A stretch glove reads finger bending with a flat film strip, 6.4 mm wide and 0.5 mm thick, along the back of each finger. The strip is fixed behind the knuckle and slides lengthwise by up to 32 mm; this part keeps it on the finger's middle line without gripping it. On some phalanges the strip runs in a clear sheath 7.1 mm wide, whose top stands 0.95 mm above the cloth. The fingers are 18 to 20 mm thick, and on the back of the hand the part beds 0.3 mm into the knit. No force acts but the strip's own springiness and the stretch of the cloth. A pair of gloves takes 13, which makes 130 a year.

Free sliding matters most here, because a strip that sticks would buckle and read wrong. The tunnel is 7.4 mm wide, so even the sheath has 0.15 mm at each side. It is 1.6 mm high, which still leaves 1.3 mm where the part sinks into the knit. Both mouths flare by 0.4 mm at 45 degrees, so the film meets no sharp edge.

A 1 mm roof closes it, 10 mm wide and 6.5 mm long, short enough to leave the joints free. Below, a saddle of 10 mm radius follows the finger. Feet 1.2 mm thick reach 40 degrees round each side, where thread and glue hold them to the cloth.

It prints in PLA on its end, solid and in 0.1 mm layers. The whole profile then stands upright, and the tunnel needs no support to be picked out.

CAD program (build123d, mm):

```python
"""Plain bridge."""

import math
from build123d import *

BRIDGE_W, BRIDGE_L, BRIDGE_ROOF, BRIDGE_SADDLE_R = 10, 6.5, 1, 10
BRIDGE_FOOT, BRIDGE_FOOT_ANGLE = 1.2, 40  # thickness of the feet, and how far round the finger they reach
TUNNEL_W, TUNNEL_H, TUNNEL_MOUTH = 7.4, {"plain": 1.6, "guide": 1.2}, 0.4  # only film and sheath pass, no pin or wire
SEAT_RISE, SEAT_W = 0.6, 4
SLEEVE_D = 3
SLEEVE_PLAY = 0.05
kind = "plain"

top, reach = TUNNEL_H[kind] + BRIDGE_ROOF, 2 * BRIDGE_SADDLE_R
with BuildPart() as part:
    with BuildSketch(Plane.XZ) as profile:
        with Locations((0, -BRIDGE_SADDLE_R)):  # feet
            Circle(BRIDGE_SADDLE_R + BRIDGE_FOOT)
            spread = reach * math.tan(math.radians(BRIDGE_FOOT_ANGLE))
            Polygon((0, 0), (spread, reach), (-spread, reach), align=None, mode=Mode.INTERSECT)
        with Locations((0, top)):
            Rectangle(BRIDGE_W, top + 2, align=(Align.CENTER, Align.MAX))
        fillet(profile.vertices().group_by(Axis.Y)[-1], 0.5)
        if kind == "guide":
            with Locations((0, top)):
                Rectangle(SEAT_W, 2 * SEAT_RISE)
            with Locations((0, top + SLEEVE_D / 2)):
                Circle(SLEEVE_D / 2 + SLEEVE_PLAY, mode=Mode.SUBTRACT)
        with Locations((0, -BRIDGE_SADDLE_R)):
            Circle(BRIDGE_SADDLE_R, mode=Mode.SUBTRACT)
        Rectangle(TUNNEL_W, 2 * TUNNEL_H[kind], mode=Mode.SUBTRACT)
    extrude(amount=BRIDGE_L / 2, both=True)
    for way in (-1, 1):  # both mouths are flared, so that the strip is easily threaded and bends over no edge
        with BuildSketch(Plane((0, way * BRIDGE_L / 2, 0), x_dir=(1, 0, 0), z_dir=(0, -way, 0))):
            Rectangle(TUNNEL_W + 2 * TUNNEL_MOUTH, 2 * (TUNNEL_H[kind] + TUNNEL_MOUTH))
        extrude(amount=TUNNEL_MOUTH, taper=45, mode=Mode.SUBTRACT)

result = part.part
```
